Two of these hold the cell under a small quadcopter, so 400 are needed a year. Each hooks into two 2.2 mm holes, 19 mm apart, in a plate 2 mm thick, and passes under a cell 17 mm wide and 6.5 mm high, whose top lies 2 mm below the plate. The pilot slides the 12.5 g cell in and out by hand; at full thrust, 3.5 times the craft's weight, it pulls on the pair with 0.43 N. Over the holes, propeller blades sweep about 9 mm above the plate's top.

The strap must stretch for each change of cell and stay in its holes, so I cut it as a flat U from 1.5 mm natural rubber. The band is 1.5 mm wide. That makes a square section with a 2.1 mm diagonal, which just passes the hole.

Inside, the U is 17.5 mm wide but only 6.5 mm deep below the plate, while the cell reaches 8.5 mm down. The band therefore stretches by about a quarter. With rubber of 1.5 MPa stiffness, that is roughly 1.5 N a strap against the 0.2 N it has to hold.

Each end has a 3.2 mm barb above the plate and a collar of the same width below it. A 1 mm tail leads the barb through. Pliers pull it with about 10 N, or 7 MPa in the tail's 1.5 mm². The tail can stay on, since it ends 5.4 mm above the plate, clear of the blades.

CAD program (CadQuery, mm):

```python
"""Battery strap."""

import cadquery as cq

STRAP_DROP = 8  # the empty straps hang so far under the plate; in use the craft stands on its cell
PLATE_T = 2
DECK = STRAP_DROP + PLATE_T
TAB_Y = 9.5
STRAP_T = 1.5
STRAP_W = 1.5
STRAP_BEND = 7
BARB_W, BARB_H, BARB_LAND = 3.2, 1.6, 0.6
TAIL_W, TAIL_L = 1, 3.8
COLLAR_H = 1.2  # stop under the tab

# Cut flat as a U. Each tail drops through its tab and stands 2 out of it; pliers pull the barb through with about 10 N (7 MPa in the tail).
# The cell stretches the strap by a quarter.
inside = (
    cq.Workplane("XY", origin=(0, STRAP_W, 0))
    .box(2 * TAB_Y - STRAP_W, 2 * DECK, STRAP_T, centered=(True, False, False))
    .edges("|Z").edges("<Y")
    .fillet(STRAP_BEND - STRAP_W)
)
strap = (
    cq.Workplane("XY")
    .box(2 * TAB_Y + STRAP_W, DECK, STRAP_T, centered=(True, False, False))
    .edges("|Z").edges("<Y")
    .fillet(STRAP_BEND)
    .cut(inside)
)

for x in (-TAB_Y, TAB_Y):
    tail = (
        cq.Workplane("XY", origin=(x, DECK, 0))
        .polyline([
            (-BARB_W / 2, 0),
            (BARB_W / 2, 0),
            (BARB_W / 2, BARB_LAND),
            (TAIL_W / 2, BARB_H),
            (TAIL_W / 2, BARB_H + TAIL_L),
            (-TAIL_W / 2, BARB_H + TAIL_L),
            (-TAIL_W / 2, BARB_H),
            (-BARB_W / 2, BARB_LAND),
        ])
        .close()
        .extrude(STRAP_T)
    )
    collar = (
        cq.Workplane("XY", origin=(x, STRAP_DROP - COLLAR_H, 0))
        .box(BARB_W, COLLAR_H, STRAP_T, centered=(True, False, False))
    )
    strap = strap.union(tail).union(collar)

result = strap
```
